An energy chain feeds cables to a carriage that moves 520 mm along a robot's frame. We need the tray under the chain's lower run. It also carries the cables from the drive hood to the chain.

The datum is the chain's fixed bracket, held by two M4 screws 24 mm apart across the tray. "Ahead" means away from the hood. The chain is 56 mm wide and 38 mm high, and with the carriage fully out its flat run reaches about 400 mm ahead. The hood's wall is 570 mm behind. Three flat steel arms, 30 mm wide, carry the tray from below at 360 mm ahead, 60 mm behind and 480 mm behind; they are welded to it. A belt clamp passes 40 mm from the chain's centre line on the frame's side.

Chain and cables weigh under 3 kg and are shaken sideways at 15 m/s². 60 a year.

Sideways shaking is what makes this a channel and not a flat strip: 3 kg at 15 m/s² pushes with 45 N, and the side walls must keep the chain in line. I laser-cut 2 mm DC01 and fold it twice. Mild sheet folds cleanly and can be welded straight to the steel arms.

The inside is 60 mm wide, which leaves the 56 mm chain 2 mm on each side. Outside it is 64 mm, so its wall is 32 mm from the centre line, which leaves 8 mm sideways to the belt clamp. The walls are 25 mm high overall, enough to guide a 38 mm chain while its top stays open.

The tray is 950 mm long. It reaches 410 mm ahead, just past the end of the flat run, and 540 mm behind, 30 mm short of the hood. Two 4.5 mm holes take the chain's bracket.

CAD program (build123d, mm):

```python
"""Kick tray. The origin is the middle of its underside at the hood's end; ahead is -y, and the chain bracket's two screws lie at y = -540."""

import math
from collections import namedtuple
from build123d import *

X, Y, Z = Vector(1, 0, 0), Vector(0, 1, 0), Vector(0, 0, 1)


def around(middle, size):
    return (middle - size / 2, middle + size / 2)


def mid(pair):
    return (pair[0] + pair[1]) / 2


def wider(pair, by):
    return (pair[0] - by, pair[1] + by)


LIFT = (-465, 5)  # of the first stage; the ram goes twice as far: working stroke 900
CLEAR = {3: 3.4, 4: 4.5, 5: 5.5, 6: 6.6, 8: 9, 10: 11, 12: 13.5, 16: 18}
Guide = namedtuple("Guide", "size rail_w rail_h waist screw hole head sink height gap width length steel along across deep rail_kg_m block_g")
GUIDE_25 = Guide(25, 23, 22, 16.6, 6, 7, 11, 9, 40, 5.5, 48, 84, 58, 35, 35, 8, 3.21, 510)  # ISO 12090 profile rails
GUIDE_20 = Guide(20, 20, 17.5, 14.6, 5, 6, 9.5, 8.5, 30, 4.6, 44, 77.5, 50.5, 36, 32, 6, 2.21, 300)
GUIDE_15 = Guide(15, 15, 15, 11, 4, 4.5, 7.5, 5.3, 28, 4.3, 34, 61.4, 39.4, 26, 26, 5, 1.45, 180)
Belt = namedtuple("Belt", "pitch width back land depth root tip groove groove_l groove_deep teeth")
HTD_8 = Belt(8, 30, 1.55, 0.7, 3.1, 5.2, 2.6, 6, 33.2, 3.4, 28)  # ISO 13050 8M, and the teeth of its pulley
HTD_5 = Belt(5, 25, 1.2, 0.6, 2, 3, 1.6, 3.5, 27, 2.2, 32)  # ISO 13050 5M
R_8, R_5 = (b.pitch * b.teeth / (2 * math.pi) for b in (HTD_8, HTD_5))  # pitch radii
MOUNT_T, BELT_OFF = 12, 23  # every belt's middle lies this far from its drive's mounting plate
BUFFER_L = 20
SHEET, PANEL, BRACKET_T = 1.5, 2, 4
SEAT_DEEP = 2
FOOT = (380, 210, 19.5)
FLANGE_Z = (337.5, 352)
BACK_LINE = [(-152, FOOT[2]), (-112, 175, 520), (-141, FLANGE_Z[0])]
BELLY_LINE = [(180, FOOT[2]), (180, 155, 155), (787, 268)]
BEAM_X = (-305, 1700)
BEAM_Z = (FLANGE_Z[1], 452)
PAD_Z = (BEAM_Z[1], 463)
RAIL_Z = 460
END_PLATE_T = 10
END_PLATE_X = (BEAM_X[0] - END_PLATE_T, BEAM_X[0])
BEAM_CAP = [(1652, PAD_Z[1] + SHEET), (1768, PAD_Z[1] + SHEET, 22), (1730, 336, 14), (1652, 336)]
TRAY_Y = (131, 241)
TRAY_Z = (290, 318)
SLED_X, SLED_Y, SLED_Z = (-191, 131.5), (-151, 300), (RAIL_Z + GUIDE_25.height, 522)
SEAT_Z = SLED_Z[1] - SEAT_DEEP
OMEGA_X, OMEGA_Z = -19, 665
HOOD_X = wider(SLED_X, 0.1)
HOOD_Y = (-130, 306)
HOOD_TOP = 792
KICK_X, KICK_Y, KICK_Z, KICK_W = (-117, 95), (-1120, -34), (SEAT_Z, 604), 40  # far and near beam
FRAME_X = wider(KICK_X, KICK_W / 2)
KICK_RAIL_Z = KICK_Z[1] - SEAT_DEEP
SADDLE_Y = (SLED_Y[0], SLED_Y[0] + 20)
TIE_Y = (KICK_Y[0] - 15, KICK_Y[0])
KICK_CAP = [(-1121, 517), (-1176, 517, 14), (-1204, KICK_Z[1] + SHEET, 28), (-1121, KICK_Z[1] + SHEET)]
KICK_MOUNT_X = (FRAME_X[0] - MOUNT_T, FRAME_X[0])
KICK_BELT_Y = (-1040, 90)
KICK_BELT_Z = 568
KICK_TRAY_X, KICK_TRAY_Y, KICK_TRAY_TOP = (-265, -201), (-1110, -160), 545
ARM_X = -30
DECK_X, DECK_Y = (-193, 119), (-735, -410)
DECK_Z = (KICK_RAIL_Z + GUIDE_20.height, 648)
RAM_X = around(ARM_X, 44)
RAM_Y = (-697, -665)
RAM_Z = (276, 1130)
RAM_RAIL_Y = RAM_Y[1] - SEAT_DEEP
STAGE_RAIL_Y = -587
STAGE_X, STAGE_Y = around(ARM_X, 40), (RAM_RAIL_Y + GUIDE_15.height, STAGE_RAIL_Y + SEAT_DEEP)
UPRIGHT_Y = (STAGE_RAIL_Y + GUIDE_20.height, -541)
ARM_Z, END_T, END_BLOCK_H, TENSION_BLOCK_H = (340, 1326), 10, 44, 74
STAGE_Z = (ARM_Z[0] + END_T + END_BLOCK_H, ARM_Z[1] - END_T - TENSION_BLOCK_H)
UPRIGHT_X = (-53, 45)
CHEEK_X, CHEEK_Z = (UPRIGHT_X[1], UPRIGHT_X[1] + 12), (392, 755)
LIFT_PINION, LIFT_MOUNT_X = (-540, 736), (-114, -99)
MOTOR_COVER_X = (-379, -103)
KICK_ARM_Y, KICK_ARM_TOP = (DECK_Y[0], -688), 688
COVER_X = (6.5, 40)
COVER_Y = (-680, -600)
DOUBLER_Y = -638
DOUBLER_TEETH = 389
DOUBLER_LOW = ARM_Z[0] + 38
DOUBLER_Z = (DOUBLER_LOW, DOUBLER_LOW + (DOUBLER_TEETH - HTD_5.teeth) * HTD_5.pitch / 2)
RAM_CLAMP_Z = DOUBLER_Z[0] + 134 * HTD_5.pitch
CATCH_Z = ARM_Z[0] + END_T + BUFFER_L - LIFT[0]
WRIST_Y = mid(RAM_Y)
SOCKET_Z = (262, 292)
CYLINDER = 54.5
FORK_X = around(ARM_X, CYLINDER)
PIVOT = (-690, 62)
COUPLER_X = (FORK_X[1], FORK_X[1] + 18)
COUPLER_Z = (208, 236)
Chain = namedtuple("Chain", "name pitch height width wall bend links fixed moving heading inward screws")
CHAIN_FOOT = 0.5
KICK_CHAIN = Chain("Kick chain", 43, 38, 56, 3, 30, 15, Vector(mid(KICK_TRAY_X), -745, KICK_Z[0] + PANEL + 19 + CHAIN_FOOT), Vector(mid(KICK_TRAY_X), -750, KICK_ARM_TOP + 19 + CHAIN_FOOT), -Y, Z, [(45, -12), (45, 12)])
ARM_CHAIN = Chain("Arm chain", 34, 25, 32, 2.5, 38, 23, Vector(-143.5, -680, 745), Vector(RAM_X[0] + 12.5 + CHAIN_FOOT, -680, 1290), Z, X, [(30, 0), (64, 0)])
CABINET_X = (-650, -325)
CABINET_Y = (-300, 260)
CABINET_Z = (160, 655)
DOOR_X = (CABINET_X[0] + 3, CABINET_X[1] - 12)
DOOR_Z = (200, 650)
SEAL_GAP = 2
DOOR_Y = (CABINET_Y[0] - SEAL_GAP - PANEL, CABINET_Y[0] - SEAL_GAP)
CHASSIS_X = (CABINET_X[1] - 20 - BRACKET_T, CABINET_X[1] - 20)
CHASSIS_Z = (335, 630)
PLANES = {"X": (Plane.YZ, X), "Y": (Plane.XZ, Y), "Z": (Plane.XY, Z)}
BASE = (Align.CENTER, Align.CENTER, Align.MIN)


def about(origin):
    """Inside it, sizes are given as they lie in the robot, and this point is the piece's origin."""
    return Locations(-Vector(origin))


def spot(point, way=Z, across=None):
    """A place whose z points that way, and its x across."""
    return Location(Plane(point, x_dir=across, z_dir=way))


def outline(corners):
    """A sketch through corners (u, v) or (u, v, radius)."""
    turns = []
    for before, corner, after in zip(corners[-1:] + corners[:-1], corners, corners[1:] + corners[:1]):
        at, radius = Vector(corner[:2]), corner[2] if len(corner) > 2 else 0
        back, on = (Vector(before[:2]) - at).normalized(), (Vector(after[:2]) - at).normalized()
        half = math.radians(back.get_angle(on)) / 2
        reach = radius / math.tan(half)
        turns.append([at + back * reach, at + (back + on).normalized() * (radius / math.sin(half) - radius), at + on * reach] if radius else [at])
    with BuildSketch() as sketch:
        with BuildLine():
            for turn, following in zip(turns, turns[1:] + turns[:1]):
                if len(turn) == 3:
                    ThreePointArc(*turn)
                if (following[0] - turn[-1]).length > 1e-6:
                    Line(turn[-1], following[0])
        make_face()
    return sketch.face()


def folded(line, thickness):
    """The section of a bent sheet: the metal lies left of the line, whose corners carry their radii."""
    ways = [(Vector(b[:2]) - Vector(a[:2])).normalized() for a, b in zip(line, line[1:])]
    other = []
    for corner, came, goes in zip(line, ways[:1] + ways, ways + ways[-1:]):
        at = Vector(corner[:2]) + Z.cross(came + goes) * (thickness / (1 + came.dot(goes)))
        other.append((at.X, at.Y, corner[2] - math.copysign(thickness, came.cross(goes).Z)) if len(corner) > 2 else (at.X, at.Y))
    return outline(list(line) + other[::-1])


def prism(axis, sketch, span, mode=Mode.ADD):
    """Extrudes a sketch along an axis. Its u and v are y, z along X; x, z along Y; x, y along Z."""
    plane, way = PLANES[axis]
    add(extrude(Pos(way * min(span)) * (plane * sketch), amount=abs(span[1] - span[0]), dir=way, mode=Mode.PRIVATE), mode=mode)


def pegs(points, way, d, length, mode=Mode.ADD):
    with Locations(*[spot(p, way) for p in points]):
        Cylinder(d / 2, length, align=BASE, mode=mode)


def holes(points, way, d, depth):
    pegs(points, way, d, depth, Mode.SUBTRACT)


def placed(place, points):
    return [(place * Pos(p)).position for p in points]


def chain_end(chain, moving):
    """The place of a chain's end: x runs from its pin into the bracket, z from the mounting face into the chain."""
    return spot(chain.moving if moving else chain.fixed, chain.inward, -chain.heading)


def chain_screws(chain, moving):
    """Where the end's screws enter the face that carries it."""
    return placed(chain_end(chain, moving), [(along, across, -chain.height / 2 - CHAIN_FOOT) for along, across in chain.screws])


POST_X = ARM_CHAIN.fixed.X - ARM_CHAIN.height / 2 - CHAIN_FOOT
RAM_CLAMP_Y = DOUBLER_Y - R_5 - HTD_5.back
ORIGIN = {  # where the origin of a piece that is drawn in its place lies in the robot
    "Pedestal side": (0, 0, FOOT[2]), "Pedestal back": (BACK_LINE[0][0], 0, FOOT[2]), "Pedestal belly": (BELLY_LINE[0][0], 0, FOOT[2]), "Pedestal flange": (0, 0, FLANGE_Z[0]),
    "Traverse tube": (0, 0, mid(BEAM_Z)), "Beam end plate": (END_PLATE_X[0], 0, mid(BEAM_Z)), "Beam cap": (BEAM_CAP[0][0], 0, PAD_Z[1]), "Traverse tray": (0, mid(TRAY_Y), TRAY_Z[0]),
    "Cabinet hanger": (END_PLATE_X[0], 0, mid(BEAM_Z)), "Cabinet shell": (CABINET_X[1], 0, CABINET_Z[0]), "Cabinet front": (CABINET_X[1], CABINET_Y[0], CABINET_Z[0]),
    "Cabinet back": (CABINET_X[1], CABINET_Y[1], CABINET_Z[0]), "Cabinet door": (DOOR_X[1], DOOR_Y[1], DOOR_Z[0]), "Cabinet lid": (CABINET_X[0], 0, CABINET_Z[0]), "Chassis": (CHASSIS_X[0], 0, CHASSIS_Z[0]),
    "Traverse carriage": (0, 0, SLED_Z[0]), "Traverse mount": (OMEGA_X, BELT_OFF, OMEGA_Z), "Kick mount": (KICK_MOUNT_X[0], KICK_BELT_Y[1], KICK_BELT_Z), "Saddle": (mid(KICK_X), SADDLE_Y[0], SLED_Z[1]),
    "Hood": (0, HOOD_Y[0], HOOD_TOP), "Hood vent side": (HOOD_X[1], 0, SLED_Z[0]), "Hood far side": (HOOD_X[0], 0, SLED_Z[0]),
    "Far kick beam": (KICK_X[0], KICK_Y[1], mid(KICK_Z)), "Near kick beam": (KICK_X[1], KICK_Y[1], mid(KICK_Z)), "Tie plate": (mid(KICK_X), TIE_Y[1], KICK_Z[0]), "Kick cap": (mid(KICK_X), KICK_CAP[0][0], KICK_Z[1]),
    "Tension slide": (FRAME_X[0], KICK_BELT_Y[0], KICK_BELT_Z), "Kick tray": (mid(KICK_TRAY_X), KICK_TRAY_Y[1], KICK_Z[0]),
    "Kick carriage": (ARM_X, UPRIGHT_Y[1], DECK_Z[0]), "Upright": (ARM_X, UPRIGHT_Y[0], DECK_Z[0]), "Cheek": (CHEEK_X[0], UPRIGHT_Y[1], CHEEK_Z[0]), "Lift mount": (LIFT_MOUNT_X[1], *LIFT_PINION),
    "Upright brace": (ARM_X, UPRIGHT_Y[1], DECK_Z[0]), "Tension block": (ARM_X, DOUBLER_Y, STAGE_Z[1]), "Idler slide": (STAGE_X[1], DOUBLER_Y, DOUBLER_Z[1]), "Ram catch": (RAM_X[0], WRIST_Y, CATCH_Z),
    "Motor cover": (MOTOR_COVER_X[1], *LIFT_PINION), "Kick chain arm": (DECK_X[0], KICK_ARM_Y[0], DECK_Z[0]), "Arm chain post": (POST_X, ARM_CHAIN.fixed.Y, DECK_Z[1]),
    "First stage": (ARM_X, mid(STAGE_Y), STAGE_Z[0]), "Arm cover": (COVER_X[1], COVER_Y[0], ARM_Z[0]), "Ram": (ARM_X, WRIST_Y, RAM_Z[0]), "Chain riser": (ARM_X, WRIST_Y, RAM_Z[1]),
    "Ram clamp": (RAM_X[1], RAM_CLAMP_Y, RAM_CLAMP_Z), "Wrist socket": (ARM_X, WRIST_Y, SOCKET_Z[0]), "Wrist fork": (ARM_X, *PIVOT), "Tool plate": (ARM_X, *PIVOT),
    "Coupler block": (COUPLER_X[0], WRIST_Y, mid(COUPLER_Z)),
}


def channel(across, up):
    return folded([(across[0], up[1]), (across[0], up[0], 2 * PANEL), (across[1], up[0], 2 * PANEL), (across[1], up[1])], PANEL)


with BuildPart() as tray, about(ORIGIN["Kick tray"]):
    prism("Y", channel(KICK_TRAY_X, (KICK_Z[0], KICK_TRAY_TOP)), KICK_TRAY_Y)
    holes(chain_screws(KICK_CHAIN, False), -Z, CLEAR[4], PANEL)

result = tray.part
```
